An ROV has a horizontal shelf at each corner of its frame. One design must serve all four corners. Eight a year.

Positions from the vehicle's centre, x fore and aft, y outward:

- The side plate's inner face is at y 159; its M5 screws enter your part's edge at x 95 and 180.
- A tube cradle bears on the underside, with M4 screws from below at x 72, y 84 and 100.
- A thruster hangs underneath on four 2.9 mm screws, a 19 mm square turned 45° and centred on x 148.5, y 103.5.
- A fairing, x 70 to 212 and 82 mm wide, stands on top, with 2.9 mm screws at x 75 and 207, y 117. It must fill and drain through your part by at least 20 cm².

When the ROV is docked, the cradle pushes up with about 55 N. The thruster pushes with some 45 N, 50 mm below. It works in water, and is flown docked, drained and in the sun.

Water and modest loads suit polyethylene: it doesn't corrode, weighs slightly less than water and routs quickly from sheet. Black sheet, with carbon black in it, also stands the sun.

The panel is 150 × 85 mm and 12 mm thick. The thickness leaves 3.5 mm above and below the M5 threads in its edge. HDPE is soft, so those threads run 17 mm deep. The cradle's 55 N acts 67 mm from the side plate, 3.7 N m. Levering over half the thickness, that pulls with about 620 N, mostly on the nearer screw.

Two windows, 36 × 44 and 24 × 42 mm with 8 mm corners, give the fairing 25 cm². They lie fore and aft of the thruster's four holes, so its pad stays fully backed.

The M4 holes are tapped right through, and the other holes in the faces are plain. No hole has a countersink, so the panel works either way up. Turned over or round, it fits every corner.

The model, in CadQuery:

```python
"""Centre panel. Front left as drawn; turned over or round, it serves all four corners."""

import math
import cadquery as cq

CORNERS = ((1, 1), (1, -1), (-1, -1), (-1, 1))


def polar(r, angle):
    return r * math.cos(math.radians(angle)), r * math.sin(math.radians(angle))


def four(x, y):
    return [(sx * x, sy * y) for sx, sy in CORNERS]


CLEAR = {2.2: 2.5, 2.9: 3.2, 3: 3.4, 4: 4.5, 4.2: 4.5, 5: 5.5, 6: 6.6, 10: 10.2, 12: 12.3}
PITCH = {3: 0.5, 4: 0.7, 5: 0.8, 6: 1, 8: 1.25}
WINDOW_R = 8
ROV_W = 338
SIDE_T = 10
PANEL_T = 12
INNER = ROV_W / 2 - SIDE_T
SHELF_X = (62, 212)
SHELF_Y = 74
SHELF_R = 16
SHELF_SCREWS = (95, 180)
SHELF_DRAINS = [(104, 108, 36, 44), (188, 109, 24, 42)]  # under each fairing, which fills and empties through them
EDGE_THREAD, EDGE_DRILL = 17, 21
FAIRING_X = (70, 212)
FAIRING_W = 82
FAIRING_Y = INNER - 1 - FAIRING_W / 2
FAIRING_SCREWS = (FAIRING_X[0] + 5, FAIRING_X[1] - 5)
CRADLE_X = 72
WING_SCREWS = (84, 100)
VECTOR_X = 152
VECTOR_Y = 100
VECTOR_ANGLE = 45
PAD_CENTRE = -5
PAD_PITCH = 19
PAD_HOLES = [(y, z + PAD_CENTRE) for y, z in four(PAD_PITCH / 2, PAD_PITCH / 2)]

VECTOR_HOLES = [(VECTOR_X + polar(z, -VECTOR_ANGLE)[0] + polar(y, 90 - VECTOR_ANGLE)[0],
                 VECTOR_Y + polar(z, -VECTOR_ANGLE)[1] + polar(y, 90 - VECTOR_ANGLE)[1]) for y, z in PAD_HOLES]
FAIRING_HOLES = [(x, FAIRING_Y) for x in FAIRING_SCREWS]
WING_HOLES = [(CRADLE_X, y) for y in WING_SCREWS]

panel = (
    cq.Workplane("XY", origin=(SHELF_X[0], SHELF_Y, 0))
    .box(SHELF_X[1] - SHELF_X[0], INNER - SHELF_Y, PANEL_T, centered=False)
    .edges("|Z and >X and <Y")
    .fillet(SHELF_R)
)

for x, y, length, width in SHELF_DRAINS:
    window = (
        cq.Workplane("XY", origin=(x, y, 0))
        .rect(length, width)
        .extrude(PANEL_T)
        .edges("|Z")
        .fillet(WINDOW_R)
    )
    panel = panel.cut(window)

panel = (
    panel.copyWorkplane(cq.Workplane("XY", origin=(0, 0, PANEL_T)))
    .pushPoints(VECTOR_HOLES + FAIRING_HOLES)
    .hole(CLEAR[2.9])
    .pushPoints(WING_HOLES)
    .hole(4)
)

# Blind M5 tapped holes in the outer edge
edge_holes = [(PANEL_T / 2, x) for x in SHELF_SCREWS]
panel = (
    panel.copyWorkplane(cq.Workplane("ZX", origin=(0, INNER, 0)))
    .pushPoints(edge_holes)
    .hole(5, EDGE_THREAD)
    .pushPoints(edge_holes)
    .hole(5 - PITCH[5], EDGE_DRILL)
)

result = panel
```
